- Cushions the head of someone who wears a powered shoulder support and looks up at ceilings for hours.
- It sits on a rigid carrier. Datum: the middle of the carrier's front face, at its top edge.
- The front face runs 74 mm down from there. It is 180 mm wide near the top and tapers over its lower 57 mm to 59 mm.
- A level ledge runs back from the top edge, 48 mm deep in the middle and 29 mm deep at 88 mm to either side.
- Two ears, 178 mm apart, stand 11 mm above the ledge.
- Load: a head leaning back, about 50 N.
- Sweat, dust and paint mist; it gets wiped clean.
- 3,000 a year.

The carrier offers a face and a ledge, so the cushion covers both. I mould it from integral-skin polyurethane foam, which is poured into a closed, warm mould and foams up there: the skin wipes clean, and the mould gives a shape that cut sheet can't.

The head should land where there is depth to sink into. That is above the ledge, where the foam rises about 33 mm and is some 40 mm deep from front to back. In front of the plate's middle it is only a facing, 8 mm thick at the foot and little more than 3 mm at ledge height. A head resting that low would feel the plate.

At the crest the two ends stand about 20 mm further forward than the middle, so the head is cradled and does not roll off. The pad is 176 mm wide, which leaves 1 mm to each ear. Its lower outline follows the carrier's taper, just inside the edge. Two grooves cross the top and two more flank the tongue at the foot.

CAD program (build123d, mm):

```python
"""Headrest. x points to the wearer's left, y to his rear and z up; the brief's datum, the middle of the carrier's front face at its top edge, lies at (0, -36.7, 706)."""

import math
from build123d import *

ADD, CUT, KEEP = Mode.ADD, Mode.SUBTRACT, Mode.INTERSECT
SIDES = (1, -1)  # the wearer's left, then his right
HEAD_SEAT_Y = -34
HEAD_SEAT = [(30, 630, 8), (91, 688, 12), (93, 720)]  # half of the pocket that the carrier and this pad lie in, x and z


def corners(points):
    """Corners (x, y) or (x, y, radius) with their two neighbours, anticlockwise."""
    spots = [(Vector(p[0], p[1]), p[2] if len(p) > 2 else 0) for p in points]
    if sum(a[0].cross(b[0]).Z for a, b in zip(spots, spots[1:] + spots[:1])) < 0:
        spots.reverse()
    return [(p, r, (spots[k - 1][0] - p).normalized(), (spots[(k + 1) % len(spots)][0] - p).normalized()) for k, (p, r) in enumerate(spots)]


def outline(points):
    """A polygon whose corners may be rounded."""
    runs = []
    for p, r, back, on in corners(points):
        half = math.acos(max(-1, min(1, back.dot(on)))) / 2
        runs.append([p + back * r / math.tan(half), p + (back + on).normalized() * (r / math.sin(half) - r), p + on * r / math.tan(half)] if r else [p])
    edges = []
    for run, after in zip(runs, runs[1:] + runs[:1]):
        if len(run) == 3:
            edges.append(Edge.make_three_point_arc(*run))
        if (after[0] - run[-1]).length > 1e-5:
            edges.append(Edge.make_line(run[-1], after[0]))
    return Face(Wire(edges))


def inset(points, by):
    """The polygon moved inward all round."""
    out = []
    for p, r, back, on in corners(points):
        turn = on.cross(back).Z
        moved = p + (back + on) * by / turn
        out.append((moved.X, moved.Y, max(r - math.copysign(1, turn) * by, 0.5) if r else 0))
    return out


def mirrored(half):
    """A polygon that is symmetric about x = 0, from its right half."""
    return [*half, *((-p[0], *p[1:]) for p in reversed(half) if p[0])]


def along(plane, faces, start, end, draft=0, mode=ADD):
    """Extrudes sketches from one level of a plane to another; with draft they narrow on the way."""
    faces = [f if (f.normal_at().Z > 0) == (end > start) else -f for f in (faces if isinstance(faces, list) else [faces])]
    add([plane.offset(start) * extrude(f, amount=abs(end - start), taper=draft, mode=Mode.PRIVATE).solid() for f in faces], mode=mode)


def along_y(faces, y0, y1, draft=0, mode=ADD):
    along(Plane.XZ, faces, -y0, -y1, draft, mode)


HEAD_FOOT, HEAD_ROWS = 625, [(0, -45.5, -39, 722, -5, 743, 7), (44, -50, -45, 719, -10, 739, 2), (88, -57, -59, 710, -26, 726, -16)]
CARRIER_FRONT, CARRIER_TOP = HEAD_SEAT_Y - 2.7, 706

rows = [*((-r[0], *r[1:]) for r in HEAD_ROWS[:0:-1]), *HEAD_ROWS]
with BuildPart() as pad:
    loft([Plane.YZ.offset(x) * outline([(CARRIER_FRONT, HEAD_FOOT), (front, HEAD_FOOT), (crest_y, crest_z, 10), (top_y, top_z, 7), (rear, CARRIER_TOP), (CARRIER_FRONT, CARRIER_TOP)])
          for x, front, crest_y, crest_z, top_y, top_z, rear in rows])
    along_y(outline(inset(mirrored([*HEAD_SEAT[:2], (90, 722, 10), (70, 760)]), 2)), -70, 20, mode=KEEP)
    grooves = [outline([(side * 49, 10), (side * 52, -6, 2.5), (side * 60, -6, 2.5), (side * 64, 10)]) for side in SIDES]
    along(Plane((0, -50, 722), x_dir=(1, 0, 0), z_dir=(0, -1, -0.25)), grooves, -80, 20, mode=CUT)
    along(Plane((0, -46, 632), x_dir=(1, 0, 0), z_dir=(0, 0.1, -1)), [outline([(side * 10, 6), (side * 13, -4.5, 2), (side * 21, -4.5, 2), (side * 24, 6)]) for side in SIDES],
          5, -30, mode=CUT)  # the grooves beside its tongue

result = pad.part
```
